A lineman charges a breaker's closing spring by pulling an outside lever. This shaft takes the pull through the box's front wall to an arm inside. Positions are in mm in front of the box's centre plane.

- Lever with hub: 136 to 164; bore 16, with two flats 11 apart. It comes off to the front.
- Bush: bore 16, from 108.5 to 121.5. Rain must not pass it.
- Arm: hard steel, 5 thick, at 101 to 106. Its bore will be cut to suit; its flats stand 27° clockwise from the lever's, seen from the front.
- Behind it, on the same axis, a camshaft ends at 100.7. Its 8 mm bore, 9.5 deep, can steady the shaft, but both must turn freely.
- The shaft enters from the front through a 20 mm hole, with the bush already on it.
- Worst load: 500 N at 157 mm from the axis, while a stop holds the arm. Normal swing 45°.
- Outdoors; 600 a year.

With the arm on its stop, the whole torque runs through the shaft: 500 N × 0.157 m = 78.5 N m. The weakest section is the lever's seat, 16 mm with flats 11 mm apart. Its torsion modulus is about 410 mm³, so the shear stress is 190 MPa. Annealed 304 yields in shear at about 120; 17-4PH carries it, and also stands the weather.

The arm is only 5 mm thick, so its seat is larger: 19 mm with flats 13 mm apart, which still passes the 20 mm hole. The pressure at the flats' edges is then about 490 MPa, against 700 on a 16 mm seat.

A 7.9 mm pilot runs in the camshaft's bore and steadies the inner end. A groove 13.6 mm across, inside the bush, takes an O-ring.

The lever's flats end 0.3 mm short of its front face, so a nut on the M8 end clamps the lever against the shoulder at 136. The shaft is turned, and its flats are milled.

The model, in CadQuery:

```python
"""Charging shaft. z is the distance in front of the box's centre plane; y and the constants for places hold -z."""

import cadquery as cq

RUN = 0.06
RELIEF = {6: 4.6, 8: 6.2, 12: 9.4}
RELIEF_L = 2
END_PLAY = 0.2
BOX_D = 225
FRONT = -BOX_D / 2
WALL_BOSS_H = 5
STUB_L = 12.5
BUSH_SEAT = FRONT - WALL_BOSS_H
LEVER_BUSH_IN = FRONT + 4
LEVER_END, INNER_END, PILOT = (16, 11), (19, 13), (8, 9)  # a lever shaft's ends, as (diameter, across flats); its pilot in the camshaft
LEVER_T = 4
LEVER_HUB = (22, 24)
CHARGE_TILT = 27
CHARGE_Y = -160
ARM_Y = -101
ARM_T = 5


def flats(across, z, length, angle=0):
    """What the mill takes off a shaft's end to leave two flats."""
    middle = (across - RUN) / 2 + 10
    return (
        cq.Workplane("XY", origin=(0, 0, z))
        .transformed(rotate=(0, 0, angle))
        .pushPoints([(0, -middle), (0, middle)])
        .rect(30, 20)
        .extrude(length)
    )


def lever_shaft(y, tilt, start, tail):
    """After its tail: the seat of the arm behind the wall, a collar, the journal with its O-ring, and flats and an M8 stub for the lever at that y."""
    shoulder, journal = LEVER_T - 0.3 - y, LEVER_END[0] - RUN
    tail_d, tail_end = tail
    collar_end = -LEVER_BUSH_IN - END_PLAY
    end = shoulder + STUB_L
    # half the section, as (radius, z)
    section = [
        (0, start),
        (tail_d / 2 - 1, start),
        (tail_d / 2, start + 1),
        (tail_d / 2, tail_end),
        (INNER_END[0] / 2, tail_end),
        (INNER_END[0] / 2, collar_end),
        (journal / 2, collar_end),
        (journal / 2, -BUSH_SEAT - 3.5),
        (13.6 / 2, -BUSH_SEAT - 3.5),
        (13.6 / 2, -BUSH_SEAT - 1.5),
        (journal / 2, -BUSH_SEAT - 1.5),
        (journal / 2, shoulder - 1),
        (journal / 2 - 1, shoulder),
        (RELIEF[8] / 2, shoulder),
        (RELIEF[8] / 2, shoulder + RELIEF_L),
        (8 / 2, shoulder + RELIEF_L),
        (8 / 2, end - 1),
        (8 / 2 - 1, end),
        (0, end),
    ]
    return (
        cq.Workplane("XZ")
        .polyline(section)
        .close()
        .revolve(360, (0, 0, 0), (0, 1, 0))
        .cut(flats(LEVER_END[1], -y - LEVER_HUB[1], 50, tilt))
        .cut(flats(INNER_END[1], -ARM_Y, ARM_T))
    )


result = lever_shaft(CHARGE_Y, CHARGE_TILT, -ARM_Y - PILOT[1], (PILOT[0] - 0.1, -ARM_Y))
```
